Two of these drive the wrist chains of a robot, one on each wrist gear's 20 mm output shaft, so 600 are needed a year. The chain is 06B-1 (9.525 mm pitch) and runs to 18-tooth sprockets; its middle lies 33 mm from the face of a 20 × 42 × 12 mm ball bearing on the same shaft. A screw on the shaft's end clamps this part against the bearing's inner ring, which ends at 27 mm diameter, and the bearing is sunk 4 mm deep in a 42 mm bore. The shaft has a 6 mm key, 20 mm long, standing 2.5 mm proud, its middle 16 mm from the bearing. The shaft also carries a switch's cam, which must keep its angle to the chain, so one tooth stands in line with the key. Torque reaches 45 N m in either direction.

Eighteen teeth match the driven end, so the ratio is 1 to 1. The pitch radius is 27.4 mm, and 45 N m makes a chain pull of 1.6 kN. The tooth ring is 58 mm across and 5.3 mm wide.

The long hub bridges the 33 mm to the bearing, which saves a separate spacer. It is 34 mm in diameter: over the keyway's 2.8 mm depth that leaves 4.2 mm of wall, and it still enters the 42 mm bore freely.

A full 34 mm end face would rub on the bearing's seal. The last millimetre is therefore a 25 mm nose that touches the inner ring alone. The keyway is broached through everything, nose included.

The key sees 45 / 0.01 = 4.5 kN on about 14 × 2.5 mm, or 130 MPa, which suits C45. The blank is turned and the teeth are milled.

The model, in CadQuery:

```python
"""Drive sprocket. The middle of the tooth ring is z = 0, the bearing's face is z = 33, and the keyway lies on +x."""

import math
import cadquery as cq

LEAD_IN = 0.6
BALL = {"6816": (80, 100, 10), "6812": (60, 78, 10), "6205": (25, 52, 15), "6005": (25, 47, 12), "6004": (20, 42, 12), "6002": (15, 32, 9), "6902": (15, 28, 7)}
CHAIN_PITCH, ROLLER, TEETH, TOOTH_WIDTH = 9.525, 6.35, 18, 5.3  # ISO 606 06B-1
SPROCKET_R = CHAIN_PITCH / 2 / math.sin(math.pi / TEETH)
SPROCKET_OD = 58
LOWER_CHAIN_X = 25
INNER_AT = 58
SPROCKET_KEY = (6, 20, 3.5, 2.8)  # DIN 6885: width, length, depth in the shaft and in the hub
TOOTH_EDGE, ROW = 1, TOOTH_WIDTH / 2
DRIVE_HUB = INNER_AT - LOWER_CHAIN_X
DRIVE_NOSE_R, DRIVE_NOSE = 12.5, 1  # the nose bears on the 6004's inner ring alone, and the keyway runs out through it
DRIVE_SPROCKET = [(10, -ROW, 0.3), (SPROCKET_OD / 2, -ROW, TOOTH_EDGE), (SPROCKET_OD / 2, ROW, TOOTH_EDGE), (17, ROW), (17, DRIVE_HUB - DRIVE_NOSE, 1), (DRIVE_NOSE_R, DRIVE_HUB - DRIVE_NOSE),
                  (DRIVE_NOSE_R, DRIVE_HUB), (10, DRIVE_HUB, LEAD_IN)]


def broken(points):
    """An outline with its chamfers worked out."""
    out = []
    for before, (r, z, *edge), after in zip(points[-1:] + points, points, points[1:] + points[:1]):
        if edge:
            out += [(r + (p[0] - r) * edge[0] / math.dist(p[:2], (r, z)), z + (p[1] - z) * edge[0] / math.dist(p[:2], (r, z))) for p in (before, after)]
        else:
            out.append((r, z))
    return out


def keyway(bore, width, depth, length=400):
    return cq.Workplane("XY").box(bore / 2 + depth, width, length, centered=(False, True, True))


def tooth_gap():
    """ISO 606 tooth gap about +x: the seat's floor, and its end, the middle of the flank and the tip on the +y side."""
    seat, side, half = 0.505 * ROLLER, 0.12 * ROLLER * (TEETH + 2), math.radians(70 - 45 / TEETH)
    end = (SPROCKET_R - seat * math.cos(half), seat * math.sin(half))
    cx, cy = SPROCKET_R - (seat + side) * math.cos(half), (seat + side) * math.sin(half)
    far, r = math.hypot(cx, cy), SPROCKET_OD / 2 + 0.3
    turn = math.atan2(cy, cx) - math.acos((far**2 + r**2 - side**2) / (2 * far * r))
    tip = (r * math.cos(turn), r * math.sin(turn))
    mid = (math.atan2(end[1] - cy, end[0] - cx) + math.atan2(tip[1] - cy, tip[0] - cx)) / 2
    return (SPROCKET_R - seat, 0), end, (cx + side * math.cos(mid), cy + side * math.sin(mid)), tip


def tooth_gaps(start):
    floor, end, mid, tip = tooth_gap()
    low = lambda p: (p[0], -p[1])
    gap = (
        cq.Workplane("XY")
        .moveTo(*end)
        .threePointArc(floor, low(end))
        .threePointArc(low(mid), low(tip))
        .lineTo(tip[0] + 1, -tip[1])
        .lineTo(tip[0] + 1, tip[1])
        .lineTo(*tip)
        .threePointArc(mid, end)
        .close()
        .extrude(ROW, both=True)
        .val()
    )
    return cq.Workplane("XY").polarArray(0, start, 360, TEETH).eachpoint(lambda loc: gap.moved(loc))


sprocket = (
    cq.Workplane("XZ")
    .polyline(broken(DRIVE_SPROCKET))
    .close()
    .revolve(360, (0, 0, 0), (0, 1, 0))
    .cut(tooth_gaps(90))
    .cut(keyway(BALL["6004"][0], SPROCKET_KEY[0], SPROCKET_KEY[3]))
)

result = sprocket
```
